A 60 g voice coil shakes a cane so that its user feels texture, and this part joins the two. The cane is a painted tube of 12.7 mm. The coil has a flat self-adhesive foot 26 mm across, and its axis must stand square to the cane. Two leads of 1 mm lie side by side along the top of the tube and must pass underneath. Starting 8 mm behind the coil's axis, a sleeve over those leads rises to 8.1 mm above the cane's axis. The part must be removable and must not slip or rattle. Three are made a year.

A split ring with a flat table on top does both jobs in one piece, and sintered nylon gives me that shape without tooling.

The ring has a 12.8 mm bore, 0.1 mm over the tube, and a 1.6 mm slit on one side. An M3 screw from below pulls the slit together into a threaded insert, so the grip is tight enough not to rattle and can be undone. The ring is 12 mm long and ends 2 mm before the lead sleeve.

The table is 2 mm thick and lies from 9 to 11 mm above the cane's axis, which clears the sleeve by about 0.9 mm. It measures 50 × 33 mm, so the coil's foot bonds over nearly its whole face. A 2.8 mm passage along the top of the bore takes both leads, so the clamp doesn't pinch them.

CAD program (build123d, mm):

```python
"""Exciter saddle."""

from build123d import *

CLEARANCE = {2: 2.4, 2.5: 2.9, 3: 3.4, 4: 4.5, 6.35: 6.6}
WIRE = 1
CANE_D = 12.7
EXCITER_PLATE = (50, 32, 2)
EXCITER_Z = 11
LEADS_Z = CANE_D / 2 + 0.6  # the voice coil's leads lie on the shaft, under sleeve and saddle
CANE_CLAMP_D, CANE_CLAMP_L, CANE_FIT, SLIT = 19, 12, 12.8, 1.6
DOWN = (Align.CENTER, Align.CENTER, Align.MAX)
X = Vector(1, 0, 0)


def on(point, way):
    """A place on a face; way points out of the material."""
    return Location(Plane(origin=point, z_dir=way))


def outline(corners):
    """A polygon through (x, y) or (x, y, corner radius)."""
    with BuildSketch() as shape:
        Polygon(*[corner[:2] for corner in corners], align=None)
        for x, y, *radius in corners:
            if radius:
                fillet(shape.vertices().sort_by_distance((x, y, 0))[0], radius[0])
    return shape.sketch


def holes(places, d, depth):
    with Locations(*places):
        Cylinder(d / 2, depth, align=DOWN, mode=Mode.SUBTRACT)


SADDLE_SCREW = Vector(0, -11.5, -6.6)

length, width, thick = EXCITER_PLATE
with BuildPart() as saddle:
    with BuildSketch(Plane.YZ):
        Circle(CANE_CLAMP_D / 2)
        add(outline([(SADDLE_SCREW.Y - 4.5, SADDLE_SCREW.Z, 1), (0, SADDLE_SCREW.Z), (7, 0), (7, EXCITER_Z - 1), (SADDLE_SCREW.Y - 4.5, EXCITER_Z - 1)]))
        Circle(CANE_FIT / 2, mode=Mode.SUBTRACT)
        Rectangle(20, SLIT, align=(Align.MAX, Align.CENTER), mode=Mode.SUBTRACT)
    extrude(amount=CANE_CLAMP_L / 2, both=True)
    with BuildSketch(Plane.XY.offset(EXCITER_Z - thick)):
        RectangleRounded(length, width + 1, 5)
    extrude(amount=thick)
    holes([on((CANE_CLAMP_L / 2, 0, LEADS_Z), X)], 2.8 * WIRE, CANE_CLAMP_L)
    holes([Pos(0, SADDLE_SCREW.Y, EXCITER_Z)], CLEARANCE[3], 2 * EXCITER_Z)
    holes([Pos(0, SADDLE_SCREW.Y, EXCITER_Z)], 4, 6)

result = saddle.part
```
